The axle carries the idle pinion that keeps a gripper's two jaws in step. It is held at one end only. Needed: 200 a year.

- Datum: underside of the carrier, z up.
- Carrier: 17 mm high, reamed 12 mm bore, with a pocket 15.5 mm wide and 3 mm deep below. Nothing may stand out of the underside.
- On top of it: thrust washer 1 mm, pinion 16 mm, thrust washer 1 mm, then a DIN 6799 ring of size 9. End play 0.3 mm.
- The pinion's needle bearing, 16 mm long, runs directly on the axle over 430° at up to 103 rpm.
- Room above ends at z 40.5.
- Side load with one jaw blocked: 3.4 kN at z 26, or 4.5 kN at 8 bar.

Needles run on the bare axle, so its surface must be as hard as a bearing ring. I turn it from 100Cr6, harden it through, and grind seat and track.

The load acts 9 mm above the carrier. At 4.5 kN the bending stress is 4,500 × 9 / 170 mm³ = 240 MPa, which hardened bearing steel carries easily, so 12 mm is enough.

The seat is 0.04 mm over size for a press fit. The track above it is 11.99 mm, so washers and pinion slide on freely. A 15 mm head stops the axle in the pocket and begins at z 0.2, just inside the underside. Beside the head, a shallow relief lets the grinding wheel run out.

The ring's groove starts at z 35.3: 17 + 1 + 16 + 1, plus the 0.3 mm of play. The axle ends at z 38.8, below the limit. The groove lies beyond the load, where there is no bending.

The part in CadQuery (millimetres):

```python
"""Pinion axle."""

import cadquery as cq

LEAD_IN = 0.3
PRESS = 0.04

DECK_Z = -94
GUIDE_Z = -111
FACE_W = 16
RACK_Z = DECK_Z + 1
AXLE_D = 12
THRUST_T = 1
NEEDLE_TRACK_D = AXLE_D - 0.01
CARRIER_H = RACK_Z - GUIDE_Z - THRUST_T
AXLE_HEAD_D, AXLE_HEAD_T, PINION_PLAY, CLIP_GROOVE_D, CLIP_T = 15, 3, 0.3, 9, 1.1  # DIN 6799
CLIP_Z = CARRIER_H + FACE_W + 2 * THRUST_T + PINION_PLAY
AXLE_L = CLIP_Z + 3.5


def barrel(d, z0, z1, start=LEAD_IN, end=LEAD_IN):
    """One diameter from z0 to z1, with a chamfer at either end; a negative chamfer opens a bore."""
    return [*([(d - 2 * start, z0)] if start else []), (d, z0 + abs(start)), (d, z1 - abs(end)), *([(d - 2 * end, z1)] if end else [])]


AXLE_OUTSIDE = [*barrel(AXLE_HEAD_D, 0.2, AXLE_HEAD_T), *barrel(AXLE_D + PRESS, AXLE_HEAD_T, CARRIER_H - 0.5, 0, 0),
                *barrel(NEEDLE_TRACK_D, CARRIER_H, AXLE_L, 0, 0.5)]
CLIP_GROOVE, AXLE_RELIEF = (CLIP_GROOVE_D, CLIP_Z, CLIP_Z + CLIP_T + 0.05), (AXLE_D - 0.6, AXLE_HEAD_T, AXLE_HEAD_T + 1.5)


def turned(outside):
    """Revolves a profile about z."""
    points = [(0, outside[0][1]), *[(d / 2, z) for d, z in outside], (0, outside[-1][1])]
    return cq.Workplane("XZ").polyline(points).close().revolve(360, (0, 0, 0), (0, 1, 0))


def groove(root_d, start, end, open_d):
    """A square groove from its root out, or in, to open_d."""
    return cq.Workplane("XY").workplane(offset=start).circle(open_d / 2).circle(root_d / 2).extrude(end - start)


axle = (
    turned(AXLE_OUTSIDE)
    .cut(groove(*CLIP_GROOVE, AXLE_HEAD_D))
    .cut(groove(*AXLE_RELIEF, AXLE_HEAD_D))
)

result = axle
```
